This part closes the rear of a servo motor's body and carries the rear bearing and the brake. Positions are from the body's rear face, plus forward.

- Body: bore 165 mm; M6 threads at radius 91.5, at 54, 144, 234 and 324°; a 6 mm dowel at radius 91.5, 36°.
- Rear housing: bore 170 mm, 185 mm square; its four M8 screws pass through to the body at radius 95, on the diagonals. The body's dowel runs on into it.
- Steel bearing liner: 87.16 mm outside, shrunk into an 87 mm bore, from -18 to +5.8.
- A bearing clamp: four M5 screws from behind, on a 98 mm circle on the diagonals.
- Brake, on the rear face: three M8 screws at radius 71, at 90, 210 and 330°.
- A sensor lead passes at radius 68, 300°.
- Winding leads loop just ahead, outside a radius of 55 mm.

Loads: brake 90 N m, bearing 450 N. Both joints must be hose-proof. 200 a year.

The bearing must run true to the body's bore. So I turn the front spigot and the liner's bore in one chucking, from a slice of 6061-T6 bar, then mill and drill from both sides.

The spigots are 164.96 mm in front and 169.94 mm behind, each with a groove 2 mm deep for a 2.5 mm O-ring. The M6 heads sink 7 mm into the rear face, so the housing seats flat over them.

In front, a ring-shaped recess between 110 and 154 mm goes 10 mm deep and gives the leads their room. That leaves 23 mm under the brake, enough for blind M8 threads 15 mm deep. The brake's 90 N m puts only 90 / 0.071 / 3 = 420 N across each screw.

Between body and rear plate the outline shrinks to a round neck, with a lobe round each long M8 screw. The sensor's hole is 10 mm, sunk behind for a grommet's head.

CAD program (build123d, mm):

```python
"""Rear shield. z = 0 lies on the body's rear end."""

import math
from build123d import *

HALF = 92.5  # half the square
NECK_L = 13
PLATE_T = 13
CORNERS = (45, 135, 225, 315)
LEAD = 0.5  # lead-in chamfer
PLAY = 0.04
BACK_PLAY = 0.06
RING_W = 3.3
RING_DEEP = 2
CLEAR = {3: 3.4, 4: 4.5, 5: 5.5, 6: 6.6, 8: 9}  # clearance holes
PITCH = {3: 0.5, 4: 0.7, 5: 0.8, 6: 1, 8: 1.25, 10: 1.5}
CORE = {3: 2.5, 4: 3.3, 5: 4.2, 6: 5, 8: 6.8, 10: 8.5}  # tap drills
BORE = 165
TIE_R, END_SCREW_R, BESIDE = 95, 91.5, 9  # screw circles; degrees off the corner
DOWEL_D = 6
DOWEL_ANGLE = CORNERS[0] - BESIDE
RECESS_D = 154
ROUND_R, WALL_R, LOBE_R = 48, 88.5, 10.5  # corner of the square plates; barrel; lobes round the screws
SHIELD_SPIGOT, SHIELD_RING_AT, BACK_SPIGOT_D, BACK_SPIGOT, BACK_RING_AT = 8, 2.2, 170, 7, 1.7
SHIELD_HUB_D, SHIELD_RECESS, SHIELD_HOLE, SHIELD_SINK, SHIELD_SINK_D = 110, 10, 72, 7, 11
WIRE_R, WIRE_ANGLE = 68, 300  # way of the sensor lead
GROMMET_D = 10
GROMMET_HEAD_D = 14
GROMMET_HEAD_T = 2
REAR_BEARING = (35, 80, 21, 49.5, 66)
LINER_LIP = 3
REAR_LINER_D = 87
HUB_PROUD, NIP = 6, 0.2  # rear bearing ahead of the shield's face; what the retainer draws up
RETAINER_CIRCLE = 98
RETAINER_SINK = 5.5
BRAKE_SCREW_R = 71
BRAKE_ANGLES = (90, 210, 330)
BRAKE_THREAD = 15


def polar(radius, angle):
    return radius * math.cos(math.radians(angle)), radius * math.sin(math.radians(angle))


def spots(radius, angles):
    return [polar(radius, a) for a in angles]


def drilled(size, thread):
    """Depth of the tap drill for a blind thread."""
    return thread + 3 * PITCH[size]


def chamfered(points):
    """Opens each corner (r, z, chamfer) of a turned outline into two points."""
    out = []
    for k, (r, z, *chamfer_size) in enumerate(points):
        for other in (points[k - 1], points[(k + 1) % len(points)]) if chamfer_size else ():
            share = chamfer_size[0] / math.dist((r, z), other[:2])
            out.append((r + (other[0] - r) * share, z + (other[1] - z) * share))
        if not chamfer_size:
            out.append((r, z))
    return out


def half_section(points):
    with BuildSketch(Plane.XZ) as section:
        Polygon(*chamfered(points), align=None)
    return section.sketch


def ring_section(bore, outside, z0, z1, edge=0):
    corners = [(bore / 2, z0), (outside / 2, z0), (outside / 2, z1), (bore / 2, z1)]
    return half_section([(*c, edge) if edge and c[0] else c for c in corners])


def ring_groove(spigot_d, z):
    """An O-ring's groove from z upward: its diameter and its two flanks."""
    return spigot_d - 2 * RING_DEEP, z, z + RING_W


def groove_section(d, z0, z1):
    return ring_section(d, d + 4 * RING_DEEP, z0, z1)


def stepped_hole(d, length, drill, depth, point):
    tip = drill / 2 / math.tan(math.radians(point / 2))
    with BuildPart() as hole:
        beyond = [(drill / 2, -depth)] if depth > length else []
        revolve(half_section([(0, 0), (d / 2, 0), (d / 2, -length), (drill / 2, -length), *beyond, (0, -depth - tip)]), Axis.Z)
    return hole.part


def tapped(size, thread, depth=None, point=118):
    """A blind tapped hole from z = 0 down, with its tap drill."""
    return stepped_hole(size, thread, CORE[size], depth or drilled(size, thread), point)


def facing_back(z):
    """A face that looks to the rear; its holes keep their x and y by back()."""
    return Plane((0, 0, z), x_dir=(1, 0, 0), z_dir=(0, 0, -1))


def back(points):
    return [(x, -y) for x, y in points]


def lobed_outline():
    """The barrel with a lobe round each corner screw, joined by tangents."""
    lean = math.degrees(math.acos((WALL_R - LOBE_R) / TIE_R))
    with BuildSketch() as outline:
        with BuildLine():
            for a in CORNERS:
                lobe = [Vector(polar(TIE_R, a)) + Vector(polar(LOBE_R, a + k * lean)) for k in (-1, 0, 1)]
                Polyline(polar(WALL_R, a - lean), lobe[0])
                ThreePointArc(*lobe)
                Polyline(lobe[2], polar(WALL_R, a + lean))
                ThreePointArc(*spots(WALL_R, (a + lean, a + 45, a + 90 - lean)))
        make_face()
    return outline.sketch


def square_outline(stock=0):
    with BuildSketch() as outline:
        RectangleRounded(2 * (HALF + stock), 2 * (HALF + stock), ROUND_R + stock)
    return outline.sketch


TIE_SPOTS = spots(TIE_R, CORNERS)
END_SPOTS = spots(END_SCREW_R, [a + BESIDE for a in CORNERS])
RETAINER_SPOTS = spots(RETAINER_CIRCLE / 2, CORNERS)
BRAKE_SPOTS = spots(BRAKE_SCREW_R, BRAKE_ANGLES)
DOWEL_SPOT = polar(END_SCREW_R, DOWEL_ANGLE)
SPIGOT_R = (BORE - PLAY) / 2
SHIELD_T = NECK_L + PLATE_T
SHIELD_BACK = -SHIELD_T - BACK_SPIGOT
LINER_FLOOR = HUB_PROUD - REAR_BEARING[2] - LINER_LIP
HUB_FACE = HUB_PROUD - NIP
SHIELD_GROOVES = ring_groove(BORE, SHIELD_RING_AT), ring_groove(BACK_SPIGOT_D, -SHIELD_T - BACK_RING_AT - RING_W)
SHIELD_BORE = [(REAR_LINER_D / 2 + LEAD, HUB_FACE), (REAR_LINER_D / 2, HUB_FACE - LEAD), (REAR_LINER_D / 2, LINER_FLOOR), (SHIELD_HOLE / 2, LINER_FLOOR), (SHIELD_HOLE / 2, SHIELD_BACK)]

with BuildPart() as shield:
    extrude(lobed_outline(), amount=NECK_L, dir=(0, 0, -1))
    with BuildSketch(Plane.XY.offset(-NECK_L)):
        add(square_outline())
    extrude(amount=-PLATE_T)
    revolve(half_section([(0, 0), (SPIGOT_R, 0), (SPIGOT_R, SHIELD_SPIGOT, 1), (RECESS_D / 2, SHIELD_SPIGOT), (RECESS_D / 2, HUB_FACE), (0, HUB_FACE)]), Axis.Z)
    spigot = (BACK_SPIGOT_D - BACK_PLAY) / 2
    revolve(half_section([(0, -SHIELD_T), (spigot, -SHIELD_T), (spigot, SHIELD_BACK, LEAD), (0, SHIELD_BACK)]), Axis.Z)
    for groove in SHIELD_GROOVES:
        revolve(groove_section(*groove), Axis.Z, mode=Mode.SUBTRACT)
    revolve(half_section([(0, HUB_FACE), *SHIELD_BORE, (0, SHIELD_BACK)]), Axis.Z, mode=Mode.SUBTRACT)
    revolve(ring_section(SHIELD_HUB_D, RECESS_D, -SHIELD_RECESS, SHIELD_SPIGOT), Axis.Z, mode=Mode.SUBTRACT)
    with Locations(*TIE_SPOTS):
        Hole(CLEAR[8] / 2)
    with Locations(DOWEL_SPOT):
        Hole(DOWEL_D / 2)
    with Locations(facing_back(-SHIELD_T)):
        with Locations(*back(END_SPOTS)):
            CounterBoreHole(CLEAR[6] / 2, SHIELD_SINK_D / 2, SHIELD_SINK, SHIELD_T)
    with Locations(facing_back(SHIELD_BACK)):
        with Locations(*back(RETAINER_SPOTS)):
            CounterBoreHole(CLEAR[5] / 2, SHIELD_SINK_D / 2, RETAINER_SINK)
        with Locations(polar(WIRE_R, -WIRE_ANGLE)):
            CounterBoreHole(GROMMET_D / 2, GROMMET_HEAD_D / 2, GROMMET_HEAD_T)
        with Locations(*back(BRAKE_SPOTS)):
            add(tapped(8, BRAKE_THREAD), mode=Mode.SUBTRACT)

result = shield.part
```
